This is the outer half of a drone arm's sideways fold; 480 a year, used in rain. Datum: parting face and arm axis; x outward, y left, z up.

- Arm: 30 mm tube, starting at x 6.
- Hinge: upright 6 mm pin at x 6, y -24. The other half's fork ears begin at z ±12.1; their floor lies 0.3 mm behind the face. The arm must stop at 130 degrees.
- Lock: the other half's tongue, z ±6, reaches x 15 between y 23.7 and 30.5. You carry an upright 6 mm shaft at x 7, y 23.5 that turns a quarter to hold it. A 2 mm cross pin at z 15.5 limits the turn and must rest firmly when locked. A 9 mm coil spring, seated at z -9.5, pulls the shaft down.
- A seal, 27 to 31 mm across, presses on your face.
- Leads cross in a 10 mm sleeve.

Thrust of 99 N acts at x 320.

The thrust makes 99 × 0.32 = 32 N m at the face, so the hinge knuckle, lock lugs and tube socket are milled from one piece of 7075-T6.

The tube is bonded into a 30.2 mm bore, 64 mm deep, about twice its diameter, and two rivets on top back up the glue. The collar is 40 mm across and tapers at its outer end.

The knuckle is 24 mm high and fits the fork with 0.1 mm on each side. Its flank is cut so that it meets the edge of the fork's floor at 130 degrees, which saves a separate stop.

Two lugs, from 6.1 to 17 mm above and below the axis, straddle the tongue. A right-angled recess on the upper one ends the cross pin's swing at both sides. In the locked place is a groove 0.4 mm deep with a 20 degree ramp, and the spring, in a 9.5 mm pocket in the lower lug, keeps the pin in it.

The face is flat for the seal. The 19 mm lead hole has a 3 mm round at its mouth, so folding doesn't chafe the sleeve.

The part in FreeCAD (millimetres):

```python
"""Fold collar. The half on the arm: a ribbed knuckle, and two lugs that carry the lock."""

import math

import FreeCAD as App
import Part
from FreeCAD import Vector

RIVET_HOLE, RIVET_SEAT = 3.3, 8
HINGE_X, HINGE_Y, HINGE_D, KNUCKLE_R = 6, -24, 6, 6
KNUCKLE_Z = 12
FOLD_PLAY = 0.1
FORK_RELIEF = 0.3
FOLD_RANGE = 130
RIB_ZS, RIB_GROOVE, RIB_DEPTH, RIB_CUTTER, RIB_ARC = (-8, -4, 0, 4, 8), 2, 1, 16, (205, 295)
LOCK_X = 7
LOCK_Y = 23.5
LUG_R = 7
LUG_Z = 17
TONGUE_Z = 6
LOCK_TURN = 90
STOP_PIN_D, STOP_PIN_Z, STOP_PIN_ANGLE, DETENT = 2, 15.5, 135, 0.4  # when locked, the pin lies this deep in a groove
STOP_FLOOR_Z = STOP_PIN_Z - STOP_PIN_D / 2 + DETENT
DETENT_RAMP = 20  # degrees: the slope on which the pin leaves the groove
SPRING_SEAT_D = 9.5
SPRING_SEAT_Z = -9.5
SOCKET_D, COLLAR_D, GLUE_BORE = 37, 40, 30.2
CABLE_BORE = 19
CABLE_ROUND = 3
GRIP_FLUTES, GRIP_X, GRIP_DEPTH, GRIP_CUTTER = 36, 23, 0.25, 12
COLLAR_L = 70
COLLAR_HEAD = 14
SEAT_X = 6
HEAD_FILLET = 3.2
COLLAR_RIVETS = (26, 50)
ORIGIN, X_DIR, Z_DIR = Vector(0, 0, 0), Vector(1, 0, 0), Vector(0, 0, 1)


def face_of(*curves):
    """A face within the curves: two points make a line, three make an arc."""
    edges = [(Part.Arc(*c) if len(c) == 3 else Part.LineSegment(*c)).toShape() for c in curves]
    return Part.Face(Part.Wire(edges))


def polygon(points):
    return Part.Face(Part.makePolygon(points + points[:1]))


def polar(r, angle, side=0):
    c, s = math.cos(math.radians(angle)), math.sin(math.radians(angle))
    return (r * c - side * s, r * s + side * c)


def blend(side, z, out):
    """The round between the collar and a lug's flat at z: its points on the collar, midway and on the flat."""
    r = COLLAR_D / 2
    centre_z = z + out * HEAD_FILLET
    centre = Vector(0, side * math.sqrt((r + HEAD_FILLET) ** 2 - centre_z ** 2), centre_z)
    on_collar = centre * (r / (r + HEAD_FILLET))
    on_flat = centre - Vector(0, 0, out * HEAD_FILLET)
    way = (on_collar - centre) + (on_flat - centre)
    way.normalize()
    return (on_collar, centre + way * HEAD_FILLET, on_flat)


def lug(y, z0, z1):
    """A lug out to y, blended into the collar; it is longer than the head, whose plan trims it."""
    side = math.copysign(1, y)
    low, high = blend(side, z0, -1), blend(side, z1, 1)
    a, b = Vector(0, y, z0), Vector(0, y, z1)
    face = face_of(low, (low[2], a), (a, b), (b, high[2]), high[::-1], (high[0], low[0]))
    return face.extrude(Vector(COLLAR_HEAD + 2, 0, 0)).translated(Vector(-1, 0, 0))


FORK_Y0 = HINGE_Y - KNUCKLE_R
TONGUE_Y1 = LOCK_Y + LUG_R
LUG_IN = TONGUE_Z + FOLD_PLAY
COLLAR_LUGS = [(FORK_Y0 - 1, -KNUCKLE_Z, KNUCKLE_Z), (TONGUE_Y1 + 1, LUG_IN, LUG_Z), (TONGUE_Y1 + 1, -LUG_Z, -LUG_IN)]
FLANK_ANGLE = 180 + math.degrees(math.atan2(KNUCKLE_R, HINGE_X + FORK_RELIEF) - math.acos(KNUCKLE_R / math.hypot(KNUCKLE_R, HINGE_X + FORK_RELIEF))) + FOLD_RANGE
FLANK_START = (HINGE_X + polar(KNUCKLE_R, FLANK_ANGLE)[0], HINGE_Y + polar(KNUCKLE_R, FLANK_ANGLE)[1])
FLANK_END = (COLLAR_HEAD, FLANK_START[1] - (COLLAR_HEAD - FLANK_START[0]) / math.tan(math.radians(FLANK_ANGLE)))


def collar_plan():
    """The collar's head from above: the knuckle's round and flank, and the round of the lock's lugs."""
    def at(x, y):
        return Vector(x, y, -COLLAR_D)

    return face_of(
        (at(0, LOCK_Y), at(0, HINGE_Y)),
        (at(0, HINGE_Y), at(HINGE_X, FORK_Y0), at(*FLANK_START)),
        (at(*FLANK_START), at(*FLANK_END)),
        (at(*FLANK_END), at(COLLAR_HEAD, LOCK_Y)),
        (at(COLLAR_HEAD, LOCK_Y), at(LOCK_X, TONGUE_Y1), at(0, LOCK_Y)),
    )


def collar_bore():
    """The half section of the bore, from the glued end to the rounded cable hole."""
    cable_r = CABLE_BORE / 2
    k = CABLE_ROUND * (1 - math.sqrt(0.5))
    round_start, round_end = Vector(CABLE_ROUND, cable_r, 0), Vector(0, cable_r + CABLE_ROUND, 0)
    before = [
        Vector(COLLAR_L, 0, 0),
        Vector(COLLAR_L, GLUE_BORE / 2 + 0.6, 0),
        Vector(COLLAR_L - 0.6, GLUE_BORE / 2, 0),
        Vector(SEAT_X, GLUE_BORE / 2, 0),
        Vector(SEAT_X, cable_r, 0),
        round_start,
    ]
    after = [round_end, Vector(0, SOCKET_D / 2, 0), Vector(-1, SOCKET_D / 2, 0), Vector(-1, 0, 0), before[0]]
    return face_of(
        *zip(before, before[1:]),
        (round_start, Vector(k, cable_r + k, 0), round_end),
        *zip(after, after[1:]),
    )


def rib_groove(z):
    """A curved slot around the hinge, with round ends."""
    def at(r, angle, side=0):
        x, y = polar(r, angle, side)
        return Vector(HINGE_X + x, HINGE_Y + y, z - RIB_GROOVE / 2)

    start, end = RIB_ARC
    middle = (start + end) / 2
    inner = KNUCKLE_R - RIB_DEPTH
    centre, outer = inner + RIB_CUTTER / 2, inner + RIB_CUTTER
    face = face_of(
        (at(inner, start), at(inner, middle), at(inner, end)),
        (at(inner, end), at(centre, end, RIB_CUTTER / 2), at(outer, end)),
        (at(outer, end), at(outer, middle), at(outer, start)),
        (at(outer, start), at(centre, start, -RIB_CUTTER / 2), at(inner, start)),
    )
    return face.extrude(Vector(0, 0, RIB_GROOVE))


def detent_groove():
    """The groove in the stop's floor: the pin's round, and the ramp on one side."""
    r, ramp = STOP_PIN_D / 2, math.radians(DETENT_RAMP)
    ramp_x, ramp_rise = r * math.sin(ramp), r * (1 - math.cos(ramp))
    bottom_z = STOP_PIN_Z - r
    edge = Vector(-math.sqrt(r ** 2 - (r - DETENT) ** 2), 0, STOP_FLOOR_Z)
    ramp_start = Vector(ramp_x, 0, bottom_z + ramp_rise)
    ramp_end = Vector(ramp_x + (DETENT - ramp_rise) / math.tan(ramp), 0, STOP_FLOOR_Z)
    face = face_of((edge, Vector(0, 0, bottom_z), ramp_start), (ramp_start, ramp_end), (ramp_end, edge))
    groove = face.extrude(Vector(0, LUG_R + 1, 0))
    return groove.rotated(ORIGIN, Z_DIR, STOP_PIN_ANGLE - 90).translated(Vector(LOCK_X, LOCK_Y, 0))


STOP_RECESS = [(LOCK_X + x, LOCK_Y - math.sqrt(2) + y) for x, y in (polar(12, STOP_PIN_ANGLE), (0, 0), polar(12, STOP_PIN_ANGLE - LOCK_TURN))]

collar = polygon([
    Vector(0, 0, 0),
    Vector(0, COLLAR_D / 2, 0),
    Vector(COLLAR_L - 8, COLLAR_D / 2, 0),
    Vector(COLLAR_L, SOCKET_D / 2 - 0.5, 0),
    Vector(COLLAR_L, 0, 0),
]).revolve(ORIGIN, X_DIR, 360)
plan = collar_plan().extrude(Vector(0, 0, 2 * COLLAR_D))
collar = collar.fuse([lug(*sizes).common(plan) for sizes in COLLAR_LUGS]).removeSplitter()
collar = collar.cut(collar_bore().revolve(ORIGIN, X_DIR, 360))

flute = Part.makeCylinder(GRIP_CUTTER / 2, COLLAR_L - GRIP_X, Vector(GRIP_X, (COLLAR_D + GRIP_CUTTER) / 2 - GRIP_DEPTH, 0), X_DIR)
for k in range(GRIP_FLUTES):
    collar = collar.cut(flute.rotated(ORIGIN, X_DIR, 360 * k / GRIP_FLUTES))

for z in RIB_ZS:
    collar = collar.cut(rib_groove(z))

collar = collar.cut(polygon([Vector(x, y, STOP_FLOOR_Z) for x, y in STOP_RECESS]).extrude(Vector(0, 0, COLLAR_D)))
for x, y in ((HINGE_X, HINGE_Y), (LOCK_X, LOCK_Y)):
    collar = collar.cut(Part.makeCylinder(HINGE_D / 2, 2 * COLLAR_D, Vector(x, y, -COLLAR_D)))
collar = collar.cut(detent_groove())
collar = collar.cut(Part.makeCylinder(SPRING_SEAT_D / 2, SPRING_SEAT_Z + LUG_Z, Vector(LOCK_X, LOCK_Y, -LUG_Z)))

for x in COLLAR_RIVETS:
    collar = collar.cut(Part.makeCylinder(RIVET_HOLE / 2, COLLAR_D / 2, Vector(x, 0, 0)))
    collar = collar.cut(Part.makeCylinder(RIVET_SEAT / 2, COLLAR_D / 2, Vector(x, 0, SOCKET_D / 2)))

result = collar
Part.show(result)
```
